- Front corner fin block of a fanless server cooler. It passes about 30 W into air blown along x at 3 m/s, for 45 Pa at most.
- Datum: x from the cooler's centreline, y up from the hot base plate, z back from the block's front face.
- The base plate heats it from below and ends at x = 60. A duct roof is at y = 60.9.
- A screw 11.5 across stands on x = 0 and is driven from above; keep 1 mm clear.
- Two 6 mm heat pipes run through along z at x = 16 and 38.8, y = 52, and must heat the block. Their flat lower legs, 7.4 x 3.5, lie at y = 0.2 to 3.7.
- A third pipe at x = 27.4 enters from the front and bends inside. Its upright is at z = 3.3, its bends R12, its legs at y = 1.95 (flat, as above) and 39.
- The next block starts at z = 16.5 and hooks on at the top, over a 6 wide row at x = 27.4.
- Pipes and plate are sealed and water-filled: joints under 170 °C.
- 30,000 a year.

Eleven fins at 1.5 pitch fill the 16.5 of depth. In 0.3 sheet they leave gaps of 1.2, where 3 m/s becomes 3.75 and friction takes about 31 Pa over the 53 length.

Each fin runs from x = 7, which is 1.25 clear of the screw, to the plate's edge, and stands 59 high. Aluminium 1050 conducts well and draws easily. Nickel plating lets low-melting solder wet it.

The third pipe's bend can't pass a closed hole, so every fin has a slot from the foot to y = 42.8. It is 7.6 wide and flares to 8.6 at the foot, where the pipe flattens.

The other two pipes get 6.15 holes with collars that reach the next fin. A notch above each hole holds solder paste, and the collar runs round hole and notch together, as a die can't draw a broken one. Arches of 8 x 3.9 clear the flat legs, and folded feet beside them carry heat from the plate.

A progressive die stamps the fins and hooks them into a pack. Plain flanges would only butt, and leave the fins and the next block loose until they are soldered. The hooks are tiny and follow the die maker's own pattern, so the model leaves them undrawn and notes it; the last fin's top flange has them too, for the next block.

The model, in FreeCAD:

```python
"""Front left fins."""

import FreeCAD as App
import Part
from FreeCAD import Vector

LENGTH = 120
HEIGHT = 64
RIM_T, FRAME_T = 1.5, 2.5
PAD_PROUD = 1
GREASE = (64.5, 63, 0.1)  # printed on the base plate's underside
PROCESSOR = (75, 72, 8)  # the server's own chip, as high as it stands in its socket
PAD_Z = PROCESSOR[2] + GREASE[2]
FRAME_Z = PAD_Z + PAD_PROUD
DECK_Z = FRAME_Z + FRAME_T + RIM_T
FIN_T, FIN_PITCH, FIN_R = 0.3, 1.5, 3
FIN_H = PAD_Z + HEIGHT - DECK_Z
END_FINS = 11
NOTCH_X, WAIST_X = 7, 47  # where the fins start beside the screw; a top corner beyond WAIST_X is rounded
STRIP_W, SLIT_W, SLIT_H = 6, 0.6, 1.5  # locking flanges on top, and their relief slits
ARCH_W, ARCH_H, ARCH_R = 8, 3.9, 1.8  # over the flat pipe legs
SLOT_W, FLARE_W, FLARE_H = 7.6, 8.6, 8  # bend slots, wider at the foot
PASTE_W, PASTE_TOP = 1.3, 5.3  # notch in the top of each pipe hole; filled with paste, it holds the solder for the gap round the pipe
PIPE_D = 6
COLLAR_D = PIPE_D + 0.15  # room for solder
LOW_X, PIPE_STEP = 27.4, 11.4
LOW_H, CENTRE_H, TALL_H = 39, 45.5, 52  # upper legs over the base plate
LOW_XS = [-LOW_X, LOW_X]
TALL_XS = [x + side * PIPE_STEP for x in LOW_XS for side in (-1, 1)]
PIPES = {0: CENTRE_H, **{x: LOW_H for x in LOW_XS}, **{x: TALL_H for x in TALL_XS}}


def fin_layout(x0, x1, slots):
    """The pipes that pass a fin in collars, and its flanges (from, to, height) on top and at the foot."""
    pipes = sorted(x for x in PIPES if x0 < x < x1)
    collars = [(x, PIPES[x]) for x in pipes if x not in slots]
    strips = [(x - STRIP_W / 2, x + STRIP_W / 2, FIN_H) for x in pipes if x not in TALL_XS]
    ends = [x0, *(x + side * (FLARE_W if x in slots else ARCH_W) / 2 for x in pipes for side in (-1, 1)), x1]
    feet = [(a, b, 0) for a, b in zip(ends[::2], ends[1::2])]
    return collars, strips, feet


def round_topped(points, depth):
    """A prism whose outline runs through the points and closes with a half circle on top."""
    points = [Vector(x, y, 0) for x, y in points]
    first, last = points[0], points[-1]
    top = (first + last) * 0.5 + Vector(0, (last - first).Length / 2, 0)
    outline = Part.Wire([Part.makePolygon(points), Part.Arc(last, top, first).toShape()])
    return Part.Face(outline).extrude(Vector(0, 0, depth))


def fin_blank(x0, x1, slots):
    """One fin from x0 to x1: an arch over each lower pipe leg, and a tall slot for each bend."""
    collars, strips, _ = fin_layout(x0, x1, slots)
    fin = Part.makeBox(x1 - x0, FIN_H, FIN_T, Vector(x0, 0, 0))
    corners = [
        e for e in fin.Edges if e.CenterOfMass.y > FIN_H - 0.01 and abs(e.CenterOfMass.x) >= WAIST_X
    ]
    if corners:
        fin = fin.makeFillet(FIN_R, corners)

    cuts = []
    for x, _ in collars:
        arch = Part.makeBox(ARCH_W, 2 * ARCH_H, FIN_T, Vector(x - ARCH_W / 2, -ARCH_H, 0))
        upright = [e for e in arch.Edges if abs(e.tangentAt(e.FirstParameter).z) > 0.5]
        cuts.append(arch.makeFillet(ARCH_R, upright))
    for x in slots:
        cuts.append(
            round_topped(
                [
                    (x - SLOT_W / 2, PIPES[x]),
                    (x - SLOT_W / 2, FLARE_H),
                    (x - FLARE_W / 2, 0),
                    (x + FLARE_W / 2, 0),
                    (x + SLOT_W / 2, FLARE_H),
                    (x + SLOT_W / 2, PIPES[x]),
                ],
                FIN_T,
            )
        )
    for a, b, _ in strips:
        for x in (a - SLIT_W, b):
            cuts.append(Part.makeBox(SLIT_W, SLIT_H, FIN_T, Vector(x, FIN_H - SLIT_H, 0)))
    return fin.cut(cuts)


def keyholes(collars, depth, grow=0):
    """The pipe holes about their axes, each with the paste notch open to it."""
    holes = []
    r = PASTE_W / 2 + grow
    for x, y in collars:
        hole = Part.makeCylinder(COLLAR_D / 2 + grow, depth, Vector(x, y, 0))
        shoulder = y + PASTE_TOP - PASTE_W / 2
        notch = round_topped([(x - r, shoulder), (x - r, y), (x + r, y), (x + r, shoulder)], depth)
        holes.append(hole.fuse(notch))
    return holes


def fin_pack(x0, x1, slots, count):
    """Like fins stacked along z; flanges and collars reach from each to the next."""
    collars, strips, feet = fin_layout(x0, x1, slots)
    depth = count * FIN_PITCH

    # the die draws a collar only all round its hole, so it does not run out at the notch
    pack = keyholes(collars, depth, FIN_T)
    for a, b, high in strips + feet:
        pack.append(Part.makeBox(b - a, FIN_T, depth, Vector(a, max(high - FIN_T, 0), 0)))

    fin = fin_blank(x0, x1, slots)
    fins = [fin.translated(Vector(0, 0, k * FIN_PITCH)) for k in range(count)]
    return fins[0].multiFuse(fins[1:] + pack).cut(keyholes(collars, depth)).removeSplitter()


# The fins lock to each other at their flanges, and the last one to the next block at the top, by tiny hooks that are left undrawn
FRONT_LEFT = (NOTCH_X, LENGTH / 2, LOW_XS[1:], END_FINS)

result = fin_pack(*FRONT_LEFT)
Part.show(result)
```
